- A spacecraft's solar wing has a skin of 1 mm aluminium. Where a small antenna stands on its sunlit side, the skin needs stiffening.
- Datum: the antenna's foot, on the wing's centre line.
- Antenna: about 0.1 kg, 90 mm high, its centre of mass 55 mm up, held by two M4 fasteners on the centre line, 12 mm either side of the datum. They also pass the skin and a rib below it. The one toward the hinge is a stud, which also holds a second antenna behind the wing: about 0.08 kg, its centre of mass 80 mm from the skin.
- A cable comes up through a 12 mm grommet on the centre line, 34 mm from the datum toward the tip.
- Copper wires run along both sides, their near edges 21 mm from the centre line. Thin wires also cross the centre line, 1.6 mm above the skin. Nothing may touch any of them.
- Launch at 7 g; in flight the skin passes 100 °C.
- Both wings get the same part, though only one has the antenna: six a year.

The skin only needs more thickness round the antenna's foot, so a flat doubler bonded to it is enough. It is laser-cut from 1 mm 5052-H32. Being aluminium like the skin, it grows with it at 100 °C and doesn't strain the bond.

The width is 38 mm, which leaves 2 mm to the wires on each side, and the 1 mm thickness leaves about 0.6 mm under those that cross. The length is 170 mm, so it spreads the foot's load 73 mm beyond each fastener; no load demands exactly that much. The corners have a 3 mm radius, so that none starts to peel.

Two 4.5 mm holes take the M4 fasteners and one of 12 mm the grommet. With skin and rib, they now clamp 3 mm of metal.

The load is small: 0.1 kg at 7 g is 7 N, about 55 mm up, or 0.4 N m. The antenna behind the wing adds 5.5 N at 80 mm, also 0.4 N m. Along the skin the two moments oppose each other; square to it the forces add up to 12 N.

The model, in OpenSCAD:

```openscad
// Spine plate.

$fn = 96;

CABLE_WAY_D = 12;
SPINE_PLATE = [170, 38, 1];
CORNER_R = 3;
COMMAND_AT = 1352;
COMMAND_WAY = 1386;
CLEARANCE_4 = 4.5;
eps = 0.01;

WING_HOLES = [for (step = [-12, 12]) COMMAND_AT + step];

module centred(length, width, radius) {
    offset(r = radius)
        square([length - 2 * radius, width - 2 * radius], center = true);
}

module drilled(x, d, depth) {
    translate([x, 0, -eps])
        cylinder(d = d, h = depth + 2 * eps);
}

difference() {
    linear_extrude(height = SPINE_PLATE[2])
        centred(SPINE_PLATE[0], SPINE_PLATE[1], CORNER_R);

    for (s = WING_HOLES)
        drilled(s - COMMAND_AT, CLEARANCE_4, SPINE_PLATE[2]);

    drilled(COMMAND_WAY - COMMAND_AT, CABLE_WAY_D, SPINE_PLATE[2]);
}
```
